Needed: 1,500 covers a year for the oil-filled gear case at the rear of a robot's forearm. Places are (left, up) from the hollow shaft's axis; depths run rearward from the case's joint face.

The joint face is 27 mm wide. Its outline wraps three arcs: R178 about (0, 0), and R55 about (303, −65) and (303, 40). It has twelve M10 threads, and Ø8 dowels standing 10 proud at (−160, 40) and (345, −12).

Inside, a Ø281 gear turns to depth 36, and its screw heads, on a 60 mm radius, to 44. Its Ø100 hub runs out to 61 and needs a 100 × 120 × 12 seal. At (156, −19) the cover carries a taper roller bearing, Ø47 outside, from depth 38 to 53, with a 1 mm shim behind. It pushes sideways with up to 15 kN. A Ø172 cable guide bolts on behind the hub with three M6 screws on a 75 mm radius, one of them straight to the left. Tooling may cost €60,000.

This cover is half of a gearbox: its bearing seat sets how the teeth meet. It therefore lies metal to metal on the case, with sealant and no gasket. One dowel gets a reamed hole, the one nearer the bearing. The other gets a slot pointing at it, so their spacing may vary a little.

Gravity die casting in A356 gives the ribbed hollow shape, with a die that should stay within the tooling limit. The outside tapers so that it leaves the die.

The back wall is 8 mm. Alone it would flex under 15 kN, so the bearing sits in a Ø66 boss with a filleted root and eight ribs, 12 wide, seven toward the rim and one toward the seal. The bearing's outer ring is only 11.5 wide, so on the Ø47 seat the load is 15 kN / (47 × 11.5) = 28 MPa. Behind the shim, a Ø41 recess, 2 deep, gives the bearing's cage room.

Notches in the sides let the M10 heads sit 22 mm above the joint, so the screws stay short. The seal is pressed in from behind. Two G1/2 ports take oil plugs.

The part in CadQuery (millimetres):

```python
"""Gear case cover.

X points forward, Y to the left, Z up. The hollow shaft's axis lies at Y 0, Z 200, and the joint face at X -150; depths run toward -X.
"""

import math
import cadquery as cq

ELBOW_RISE = 200
BARREL = (0, ELBOW_RISE)
CENTRE = (0, 0)
G_HALF = 20.955  # ISO 228 G1/2
LEAD_IN = 0.8
DRILL_POINT = 118
DOWEL = (8, 20)
SHIM = 1
SLOT_TRAVEL = 2


def polar(r, angle, centre=CENTRE):
    return centre[0] + r * math.cos(math.radians(angle)), centre[1] + r * math.sin(math.radians(angle))


def ring(r, count, first=0, centre=CENTRE):
    return [polar(r, first + 360 * k / count, centre) for k in range(count)]


def tangent(a, b):
    """The way that the straight from circle a to circle b faces; a circle is (u, v, r)."""
    return math.degrees(math.atan2(b[1] - a[1], b[0] - a[0]) - math.acos((a[2] - b[2]) / math.dist(a[:2], b[:2])))


def between(a, b, inset, *shares):
    """Places (u, v, outward angle) along the straight from circle a to circle b."""
    angle = tangent(a, b)
    start, end = (polar(circle[2] - inset, angle, circle) for circle in (a, b))
    return [(*(p + (q - p) * share for p, q in zip(start, end)), angle) for share in shares]


ROLL_ANGLE = -7
ROLL_MODULE, ROLL_PINION_TEETH, ROLL_MAIN_TEETH = 2.5, 15, 111
ROLL_SHAFT_AT = polar(ROLL_MODULE * (ROLL_MAIN_TEETH + ROLL_PINION_TEETH) / 2, ROLL_ANGLE, BARREL)
CASE_FACE = -150
CASE_CEILING = -188
CASE_BACK = -212
CASE_RIM = 27
GEAR_CASE = [(*BARREL, 178), (303, 135, 55), (303, 240, 55)]  # circles that the outline wraps
REAR_SEAL = (100, 120, 12)
SHAFT_BEARING = (25, 47, 15)
CAGE_ROOM = (41, 2)  # the cage of a 32005 stands proud of its cup, and asks for a shoulder of 40 to 42 and for 3 of room, the shim included
SHAFT_SEAT = (SHAFT_BEARING[1], SHAFT_BEARING[2] + SHIM)
COVER_WALL = 8
BEARING_BOSS_D, COVER_RIB = 66, 12
SCREW_GRIP, SCREW_CLEARANCE, SCREW_HEAD = 22, 11, 16  # M10
CASE_COVER_SCREWS = [  # (u, v, outward angle)
    *((*polar(165, angle, BARREL), angle) for angle in range(74, 290, 37)),
    *between(*GEAR_CASE[:2], 13, 0.15, 0.55),
    (*polar(42, -40, GEAR_CASE[1]), -40),
    (*polar(42, 37, GEAR_CASE[2]), 37),
    *between(GEAR_CASE[2], GEAR_CASE[0], 13, 0.3, 0.65),
]
GUIDE_RING, WASHER_6 = (172, 84, 24), (6.4, 18, 1.6)
GUIDE_RING_SCREWS = ring(75, 3, 0, BARREL)  # M6 x 35
CASE_PLUGS, PLUG_DEPTH = [(280, 235), (-62, 104)], 14
CASE_DOWELS = [polar(165, 166, BARREL), (345, 188)]


def outline(workplane, corners):
    """A closed wire through corners, each rounded by its radius."""
    points = [cq.Vector(*corner[:2]) for corner in corners]
    path = workplane
    for k, corner in enumerate(corners):
        here, r = points[k], corner[2] if len(corner) > 2 else 0
        back = (points[k - 1] - here).normalized()
        on = (points[(k + 1) % len(points)] - here).normalized()
        half = back.getAngle(on) / 2
        start = here + back * (r / math.tan(half)) if r else here
        path = path.lineTo(start.x, start.y) if k else path.moveTo(start.x, start.y)
        if r:
            middle = here + (back + on).normalized() * (r / math.sin(half) - r)
            end = here + on * (r / math.tan(half))
            path = path.threePointArc((middle.x, middle.y), (end.x, end.y))
    return path.close()


def wrap(x, inset):
    """The band laid anticlockwise round the circles of the gear case, drawn in by inset."""
    normals = [tangent(a, b) for a, b in zip(GEAR_CASE, GEAR_CASE[1:] + GEAR_CASE[:1])]
    path = cq.Workplane("YZ", origin=(x, 0, 0))
    for k, circle in enumerate(GEAR_CASE):
        sweep_angle = (normals[k] - normals[k - 1]) % 360
        start, middle, end = (polar(circle[2] - inset, normals[k - 1] + sweep_angle * f, circle) for f in (0, 0.5, 1))
        path = path.lineTo(*start) if k else path.moveTo(*start)
        path = path.threePointArc(middle, end)
    return path.close().val()


def blend(*sections):
    """Lofts through sections (level, inset) of the gear case."""
    return cq.Workplane(obj=cq.Solid.makeLoft([wrap(x, inset) for x, inset in sections], True))


def spun(profile, at):
    """Revolves a profile of (level, radius) about the X-parallel axis through that place."""
    return outline(cq.Workplane("XY", origin=(0, *at)), profile).revolve(360, (0, 0, 0), (1, 0, 0))


def boss(d, root, top, at, draft=3):
    """A round cast boss with draft and a rounded rim."""
    foot = d / 2 + abs(top - root) * math.tan(math.radians(draft))
    return spun([(root, 0), (root, foot), (top, d / 2, min(2, abs(top - root) / 2)), (top, 0)], at)


def point(d):
    """The length of a drill's point."""
    return d / 2 / math.tan(math.radians(DRILL_POINT / 2))


def drilled(level, way, d, depth, at):
    """A blind hole with the drill's point at its end."""
    return spun([(level, 0), (level, d / 2), (level + way * depth, d / 2), (level + way * (depth + point(d)), 0)], at)


def seat(level, way, d, depth, at):
    """A bored H7 seat with a lead-in, in the face at that level."""
    return spun([(level, 0), (level, d / 2 + LEAD_IN), (level + way * LEAD_IN, d / 2), (level + way * depth, d / 2), (level + way * depth, 0)], at)


# The hollow, less the bearing's boss with its filleted root and its ribs (angle, length)
skin = CASE_BACK + COVER_WALL
room = blend((CASE_FACE, CASE_RIM), (CASE_BACK + 14, CASE_RIM + 2), (skin, CASE_RIM + 8))
r, half = BEARING_BOSS_D / 2, COVER_RIB / 2
room = room.cut(spun([(skin - 1, 0), (skin - 1, r + 20), (skin + 2, r + 4, 8), (CASE_CEILING, r, 2), (CASE_CEILING, 0)], ROLL_SHAFT_AT))
flank = [(half + 9, -1), (half + 1, 1, 4), (half, CASE_CEILING - skin - 1.5, 2)]
section = flank + [(-u, *rest) for u, *rest in reversed(flank)]
for angle, length in [(0, 180), (180, 90), *((side * angle, 220) for side in (-1, 1) for angle in (50, 90, 125))]:
    plane = cq.Plane((skin, *ROLL_SHAFT_AT), (0, *polar(1, angle + 90)), (0, *polar(1, angle)))
    room = room.cut(outline(cq.Workplane(plane), section).extrude(length))

cover = blend((CASE_FACE, 0), (CASE_FACE - 22, 1), (CASE_BACK + 16, 8), (CASE_BACK + 5, 17), (CASE_BACK, 30)).cut(room)
cover = cover.union(boss(GUIDE_RING[0], CASE_BACK + 4, CASE_CEILING - 4, BARREL))
for at in CASE_PLUGS:
    cover = cover.union(boss(34, CASE_BACK + 4, CASE_BACK + PLUG_DEPTH, at))
cover = cover.cut(boss(138, CASE_CEILING, CASE_CEILING - 8, BARREL))  # the heads of the wheel's screws run here
cover = cover.cut(boss(108, CASE_CEILING, CASE_BACK + COVER_WALL, BARREL))

# Drafted notches in the cover's side, down to the seats of its screws
notch = SCREW_HEAD / 2 + 1
for u, v, angle in CASE_COVER_SCREWS:
    wires = []
    for level, half in ((CASE_FACE - SCREW_GRIP, notch), (CASE_BACK, notch + 1.5)):
        plane = cq.Plane((level, u, v), (0, *polar(1, angle)), (1, 0, 0))
        corners = [(-half, -half, half - 1), (30, -half, half - 1), (30, half, half - 1), (-half, half, half - 1)]
        wires.append(outline(cq.Workplane(plane), corners).val())
    cover = cover.cut(cq.Workplane(obj=cq.Solid.makeLoft(wires, True)))

# Seats of the roll shaft's bearing, with room for its cage, and of the rear seal
cover = cover.cut(seat(CASE_CEILING, -1, *SHAFT_SEAT, ROLL_SHAFT_AT))
cover = cover.cut(seat(CASE_BACK, 1, *REAR_SEAL[1:], BARREL))
cover = cover.cut(
    cq.Workplane("YZ", origin=(CASE_CEILING - SHAFT_SEAT[1], *ROLL_SHAFT_AT)).circle(CAGE_ROOM[0] / 2).extrude(-CAGE_ROOM[1])
)

# Screw holes
cover = cover.cut(
    cq.Workplane("YZ", origin=(CASE_FACE - SCREW_GRIP, 0, 0))
    .pushPoints([screw[:2] for screw in CASE_COVER_SCREWS])
    .circle(SCREW_CLEARANCE / 2)
    .extrude(SCREW_GRIP)
)

# Tapped blind holes for the guide ring, drilled three pitches past their thread
d, pitch = 6, 1
depth = math.ceil(35 - (GUIDE_RING[2] + WASHER_6[2]) + 2 * pitch)
core, floor = (d - pitch) / 2, depth + 3 * pitch
for at in GUIDE_RING_SCREWS:
    cover = cover.cut(
        spun(
            [
                (CASE_BACK, 0),
                (CASE_BACK, d / 2),
                (CASE_BACK + depth, d / 2),
                (CASE_BACK + depth, core),
                (CASE_BACK + floor - point(2 * core), core),
                (CASE_BACK + floor, 0),
            ],
            at,
        )
    )

# A reamed hole that places the cover, and a slot along the dowels' line that only keeps it from turning
second, first = CASE_DOWELS  # the hole is the one nearer the bearing
line = math.degrees(math.atan2(second[1] - first[1], second[0] - first[0]))
dowel_depth = DOWEL[1] / 2 + 2
cover = cover.cut(
    cq.Workplane("YZ", origin=(CASE_FACE, *second)).slot2D(2 * SLOT_TRAVEL + DOWEL[0], DOWEL[0], line).extrude(-dowel_depth)
)
cover = cover.cut(drilled(CASE_FACE, -1, DOWEL[0], dowel_depth, first))

# Plugs
cover = cover.cut(
    cq.Workplane("YZ", origin=(CASE_BACK, 0, 0)).pushPoints(CASE_PLUGS).circle(G_HALF / 2).extrude(PLUG_DEPTH)
)

for at in ring(104, 4, 45, BARREL):
    cover = cover.cut(drilled(CASE_BACK, 1, 6, 3, at))

result = cover
```
